Users of our syringe pump lift its barrel clamp by a knob, against up to 23 N, often with wet gloves. The same knob holds the clamp's arm: screwed down by hand it pinches the arm, and unscrewed it frees it.

It goes on an M5 stud that stands 10 mm above the arm's top face. Now and then the arm is fitted upside down. A wall of it then rises 12.5 mm above that face, 13 mm from the stud's axis, and the knob must still be easy to grip. At rest, the knob may rise 26 mm above the arm. It is wiped with detergent and 70% ethanol. Annual need: 1,000.

Lifting and turning want different things from the shape. For lifting, fingertips need an edge to pull under, so a 12 mm neck, 5.5 mm high, widens to a 14.5 mm grip. For turning with wet gloves, the grip has a straight knurl, 40 grooves about 0.25 mm deep.

The height is 22 mm. With the arm upside down, 9.5 mm still stands above its wall, enough for two fingers.

The M5 thread is tapped 13 mm deep for 10 mm of stud, so the knob always seats on the arm before the stud reaches the end of the thread. The drilled hole runs 3 mm further for the tap and stays closed at the top.

It is a round part, so I turn it from aluminium bar, knurl it on the same lathe and anodise it clear. Hand tightening of about 0.3 N m loads the thread with some 300 N, which aluminium carries easily over 10 mm.

The part in build123d (millimetres):

```python
"""Knob."""

from math import sqrt
from build123d import *

CHAMFER = 0.5
STUD_D = 5
STUD_PITCH = 0.8
KNOB_D, KNOB_H, NECK_D, NECK_H, KNOB_TAP = 14.5, 22, 12, 5.5, 13
KNURL_Z, KNURL_TEETH, KNURL_DEPTH = 7, 40, 0.25
FLIP = Rot(180, 0, 0)


def outline(corners):
    """An upright face through corners (x, z) or (x, z, radius)."""
    with BuildSketch(Plane.XZ) as face:
        with BuildLine():
            Polyline(*[c[:2] for c in corners], close=True)
        make_face()
        for x, z, r in (c for c in corners if len(c) == 3):
            fillet(face.vertices().sort_by_distance((x, z, 0))[0], r)
    return face.sketch


def turned(corners):
    """A solid of revolution about z through corners (radius, z)."""
    with BuildPart() as part:
        revolve(outline(corners), Axis.Z)
    return part.part


def drilled(d, depth, thread=0, tapped=0):
    """The room of a blind hole down from z = 0, with the drill's point and a tapped mouth."""
    mouth = [(thread / 2, 0), (thread / 2, -tapped), (d / 2, -tapped)] if thread else [(d / 2, 0)]
    return turned([(0, 0), *mouth, (d / 2, -depth), (0, -depth - 0.3 * d)])


r, neck = KNOB_D / 2, NECK_D / 2
with BuildPart() as knob:
    add(turned([(0, 0), (neck, 0), (neck, NECK_H), (r, KNURL_Z), (r, KNOB_H - CHAMFER), (r - CHAMFER, KNOB_H), (0, KNOB_H)]))
    with BuildSketch(Plane.XY.offset(NECK_H)), PolarLocations(r, KNURL_TEETH):
        Rectangle(KNURL_DEPTH * sqrt(2), KNURL_DEPTH * sqrt(2), rotation=45)  # straight knurl
    extrude(amount=KNOB_H, mode=Mode.SUBTRACT)
    with Locations(FLIP):
        add(drilled(STUD_D - STUD_PITCH, KNOB_TAP + 3, STUD_D, KNOB_TAP), mode=Mode.SUBTRACT)

result = knob.part
```
